- Carries a track sprocket and takes torque from a gearmotor, without loading the gearbox sideways.
- All distances are from the gearbox face, along the axis.
- Motor shaft: 8 mm, 20 mm long. Its 3 mm key, 10 mm long with round ends, starts at 5 mm and stands 1.2 mm proud.
- Two bearings, 15 × 28 × 7, at 26 to 33 mm and 58 to 65 mm, in a housing that ends at 65 mm.
- Sprocket: seats at 73 mm on a 16 mm bore, held by four M4 screws on a 30 mm circle. Its hollow back leaves 46 mm of diameter.
- A standard 15 mm circlip is available (groove 14.3 × 1.1).
- 2.4 N·m at most, 110 rpm; allow 150 N of track pull at 68 mm.
- Dust and some damp. 400 a year.

Torque has to pass while the track's side load stays in the bearings, so the hub ends at 21 mm and a floating cross-slotted disc (Oldham) drives it. A keyed bore with 0.1 mm of play would be simpler, but one key pushes from one side only: 2.4 N·m at 4.6 mm radius is 520 N. Until the motor's shaft had crossed its 0.05 mm of play and leant on the bore, the gearbox would carry up to all of that sideways, where the brief wants none.

The disc pushes on both ends of a tongue across the hub's end, 5 mm wide and 2.5 mm high. At 5.4 mm radius that is 220 N each way, which cancels sideways; on 3.3 × 2 mm of flank it is about 33 MPa, easy for 303 stainless on bronze.

Two more pieces are asked of the drive's designer:
- A steel collar at 3 to 15 mm, 20 mm across to pass the motor plate's 22 mm bore, with a close 8 mm bore and a grub screw. The key's 520 N then stays between collar and shaft, at about 65 MPa on 7 × 1.15 mm of flank. The collar's own tongue, 5 × 2.5 mm, lies in line with its keyway, so that the key's end clears the disc.
- A bronze disc, 20 mm across and bored 9 mm to clear the motor's shaft. It is 5.6 mm thick, to float in the 6 mm between collar and hub, and its slots are 5.05 mm wide and 2.7 mm deep, and greased.

Friction in the slots remains. Taken at 0.1, it is 44 N at the hub's tongue and 36 N at the collar's longer one, at right angles: 57 N together at 2.4 N·m. That is a ninth of the key's push, but not none, which a sliding disc can't give. So the drive's designer is also asked for a gearbox that permits 60 N sideways at 18 mm.

The shaft is turned from bar, with both bearing seats cut in one chucking so that they run true. A 19 mm shoulder stops the outer bearing and a circlip holds the inner one. The bore is 9 mm, to clear the end of the motor's shaft, and 3 mm deep from the tongue's tip. Its drill point ends 0.7 mm before the circlip groove begins, so the groove never lies over the hollow part.

The tongue is milled across the turned end and stays within its 15 mm, because the inner bearing and the circlip have to pass over it. A 40 mm flange, 6 mm thick, takes the M4 threads, and a 5 mm spigot centres the sprocket.

The part in build123d (millimetres):

```python
"""Hub shaft. A floating disc drives it by its tongue, and it carries the sprocket on its flange.
z = 0 is the foot of the tongue, 21 mm from the gearbox face. HULL_Y, DRIVE_BEARING_YS, HUB_START and HUB_FACE count from the robot's middle, where the gearbox face lies at 112."""

import math
from build123d import *

HULL_Y = 120
DRIVE_FLANGE_T = 6
HOUSING_LONG = 57
DRIVE_BEARING, DRIVE_BEARING_YS = (15, 28, 7), (138, 170)
HUB_START, HUB_FACE, HUB_FLANGE, HUB_PCD, HUB_PILOT = 133, 185, 40, 30, 16
HUB_BORE = 9  # clears the motor's shaft
HUB_DEEP = 3  # from the tongue's tip
TONGUE_HIGH, TONGUE_WIDE = 2.5, 5  # it sits in a slot of the floating disc
CLIP_GROOVE = (14.3, 1.1)  # DIN 471, for a 15 mm shaft
CUT = Mode.SUBTRACT


def polar(r, angle):
    return r * math.cos(math.radians(angle)), r * math.sin(math.radians(angle))


def circle_of(d, count=4, start=45):
    return [polar(d / 2, start + 360 * k / count) for k in range(count)]


def outline(*corners):
    """A polygon. A corner's third number rounds it or, if negative, chamfers it."""
    with BuildSketch() as sketch:
        Polygon(*[corner[:2] for corner in corners], align=None)
        for x, y, *size in corners:
            if size and size[0]:
                vertex = sketch.vertices().sort_by_distance((x, y, 0))[0]
                fillet(vertex, size[0]) if size[0] > 0 else chamfer(vertex, -size[0])
    return sketch.sketch


r, pilot = DRIVE_BEARING[0] / 2, (HUB_PILOT - 0.04) / 2
clip, shoulder, face = DRIVE_BEARING_YS[0] - HUB_START, HULL_Y + HOUSING_LONG - HUB_START, HUB_FACE - HUB_START
flange, deep, bore, groove = face - DRIVE_FLANGE_T, HUB_DEEP - TONGUE_HIGH, HUB_BORE / 2, CLIP_GROOVE[0] / 2
with BuildPart() as shaft:
    with BuildSketch(Plane.XZ):
        add(outline((bore, -TONGUE_HIGH, -0.4), (r, -TONGUE_HIGH, -0.6), (r, clip - CLIP_GROOVE[1]), (groove, clip - CLIP_GROOVE[1]), (groove, clip), (r, clip),
                    (r, shoulder), (r + 2, shoulder), (r + 2, flange), (HUB_FLANGE / 2, flange, -0.5), (HUB_FLANGE / 2, face, -0.5), (pilot, face),
                    (pilot, face + 5, -0.6), (0, face + 5), (0, deep + 0.6 * bore), (bore, deep)))
    revolve(axis=Axis.Z)
    with Locations(*circle_of(HUB_PCD)):
        Hole(4 / 2)
    with BuildSketch():
        Circle(r + 1)
        Rectangle(3 * r, TONGUE_WIDE, mode=CUT)
    extrude(amount=-TONGUE_HIGH, mode=CUT)  # leaves the tongue

result = shaft.part
```
